A small touch screen is taped into the front of a switch from behind. Fingers press it inward, and the tape should never be peeled. This part backs the screen against a steel wall.

Datum: the centre of the screen, seen from the front.

- The screen's back is flat, 24.6 mm wide and 28 mm high.
- The wall is 7.0 mm behind it and flat, with vents only from 7.3 mm right of the centre.
- A cable grommet with a 13 mm flange sits on the wall, 8.8 mm to the right and 6.3 mm below the centre. Keep off it.
- Steady force on the screen: 2 to 3 N, so that the glass and its frame are not strained.
- It is fitted to the screen before the front goes on, and must stay put.
- Warmth up to 40 °C; 20,000 a year.

A force of 2 to 3 N over a gap that varies with tape and sheet calls for something very soft. I use open-cell polyurethane foam, die-cut from sheet, with an adhesive back that holds it to the screen during assembly.

The foam is 8.5 mm thick and the gap 7.0, so it is squeezed by 1.5 mm, or 18%. At that squeeze it gives about 12 kPa, and 10 x 22 mm makes 220 mm² x 0.012 = 2.6 N. A thin, stiff pad would change its force far more for each tenth of a millimetre.

The pad is narrow because of the grommet, whose flange begins 2.3 mm right of the screen's centre. Stuck 3.7 mm left of centre, the pad ends 1 mm short of it.

The part in OpenSCAD (millimetres):

```openscad
/*
Screen pad. Soft foam between screen and steel wall; squeezed by 1.5 mm, it keeps the screen on its tape with 2 to 3 N.

Origin: the middle of the face stuck to the screen, 3.7 mm left of the screen's centre; X points right, Z to the wall. Drawn unsqueezed.
*/

$fn = 96;

screen_pad = [10, 22, 8.5];

module slab(size, corner = 1) {
    linear_extrude(size.z)
        offset(r = corner)
            square([size.x - 2 * corner, size.y - 2 * corner], center = true);
}

slab(screen_pad);
```
